- Closes the wiring opening of the switch box on a pressure washer's motor. It is removed for service and must keep out spray.
- Datum: centre of the box's face, which is 47 × 101 mm. The opening in it is about 42 × 97 mm.
- Four M4 threaded posts at ±16.5 mm and ±43.5 mm. Each ends in a 7 mm round stop, 1 mm proud of the face.
- A 1.5 mm foam gasket of the same outline lies round the stops, under the lid.
- Screws: M4 × 8 cap screws with 7 mm heads, no washers.
- The posts are earthed; any metal that a user can touch must be too.
- 3,000 a year.

This is a flat cover whose outline and screws are already set, so the choices left are metal, thickness and hole size.

I use 1.5 mm aluminium 5052 sheet, cut by laser to 47 × 101 mm. It does not rust and, being metal, is earthed through its four screws. A plastic lid would need no earth, but would be one more moulding tool for a flat plate.

The lid lands on the stops, 1 mm off the face. The 1.5 mm foam is therefore squeezed by a third, however hard the screws are driven. The long sides run 87 mm between screws, and there the sheet's own stiffness has to hold the foam down; a spray test should confirm it.

The 4.5 mm holes leave 0.5 mm of play on the screws and are still well covered by the 7 mm heads.

The part in CadQuery (millimetres):

```python
"""Box lid.

The origin is on the motor's axis: the centre of the box's face lies at X = -107.5, Y = 0.
Z = 0 is the underside, which rests on the stops 1 mm off that face; Z points out of the box.
"""

import cadquery as cq

SIDES = (-1, 1)
BOX_Y = -131
BOX_HALF = 50.5
LID_Y = -84
LID_T = 1.5
LID_SCREWS = [(y, s * (BOX_HALF - 7)) for y in (BOX_Y + 7, LID_Y - 7) for s in SIDES]

thickness = LID_T
hole = 4.5

result = (
    cq.Workplane("XY")
    .center((BOX_Y + LID_Y) / 2, 0)
    .rect(LID_Y - BOX_Y, 2 * BOX_HALF)
    .extrude(thickness)
    .faces(">Z")
    .workplane(origin=(0, 0, thickness))
    .pushPoints(LID_SCREWS)
    .hole(hole)
)
```
